A 6 mm screened cable enters a servo motor through the 2 mm top wall of its die-cast rear cover, and this piece seals it there to IP55 and protects it from the edge. The wall has a U-shaped notch 9 mm wide, its round end centred 6.1 mm from the cover's front face and its sides opening by 3° toward that face, where a flat gasket closes it. The cover slides rearward-to-front over the piece, which is already on the cable; a cable tie bears on its inner face and passes on any pull. It may stand 8 mm above the wall, meets oil mist, and is needed 20,000 times a year.

Oil mist and a tight seal on both cable and notch point to nitrile rubber, moulded in a shut tool.

The neck follows the notch's U shape and is 9.25 mm wide, with a 5.6 mm hole for the 6 mm cable. Between notch and cable the rubber is 1.82 mm thick when free and 1.5 mm when fitted, so it is squeezed by about 18%. The sides open by the same 3° as the notch, so the cover wedges tight as it slides on. The front end is flat and meets the gasket.

Two rims, 11.2 mm wide and 1.2 mm thick, clasp the wall inside and out with 2.1 mm between them. The inner one takes the cable tie's push, the outer one covers the notch's edge.

Above the wall a collar tapers from 9 to 8 mm over 6 mm. It eases the cable's bend and stays under the 8 mm limit.

The model, in CadQuery:

```python
"""Encoder bush. z = 0 is the cover's front face, and z grows rearward; y points up from the motor's axis, and the wall's outside lies at y = 30. Its two rims clasp the wall round the notch."""

import math
import cadquery as cq

SIDE = 60
Z_ENCODER = 102.5
GASKET_GAP = 0.4  # the cover screws squeeze it by a fifth at 0.35 N m
Z_COVER = Z_ENCODER + GASKET_GAP
CORE_DRAFT = 3
COVER_WALL = 2
BUSH_GRIP = 0.25
CORD_GRIP = 0.4
CORD_D = 6
Z_CORD = 109
GROMMET_W, GROMMET_RIM, GROMMET_RIM_T, GROMMET_HIGH, GROMMET_TIP_D = 9, 1.1, 1.2, 6, 8


def slope(angle):
    return math.tan(math.radians(angle))


CORD_AT = Z_CORD - Z_COVER


def cord_notch(y, width, front):
    """A U that is open toward the front, across the top wall at height y; y of the sketch is the piece's z, and it extrudes downward."""
    flare = (CORD_AT - front) * slope(CORE_DRAFT)
    return (
        cq.Workplane("XZ", origin=(0, y, 0))
        .moveTo(-width / 2, CORD_AT)
        .lineTo(-width / 2 - flare, front)
        .lineTo(width / 2 + flare, front)
        .lineTo(width / 2, CORD_AT)
        .threePointArc((0, CORD_AT + width / 2), (-width / 2, CORD_AT))
        .close()
    )


top, inner = SIDE / 2, SIDE / 2 - COVER_WALL - 0.1
bush = cord_notch(top, GROMMET_W + BUSH_GRIP, 0).extrude(top - inner)
for y in (top + GROMMET_RIM_T, inner):
    bush = bush.union(cord_notch(y, GROMMET_W + 2 * GROMMET_RIM, 0).extrude(GROMMET_RIM_T))

cone = (
    cq.Workplane("XY", origin=(0, top, CORD_AT))
    .polyline([(0, 0), (GROMMET_W / 2, 0), (GROMMET_TIP_D / 2, GROMMET_HIGH), (0, GROMMET_HIGH)])
    .close()
    .revolve(360, (0, 0, 0), (0, 1, 0))
)
bore = (
    cq.Workplane("XZ", origin=(0, top, CORD_AT))
    .circle((CORD_D - CORD_GRIP) / 2)
    .extrude(GROMMET_HIGH, both=True)
)

result = bush.union(cone).cut(bore)
```
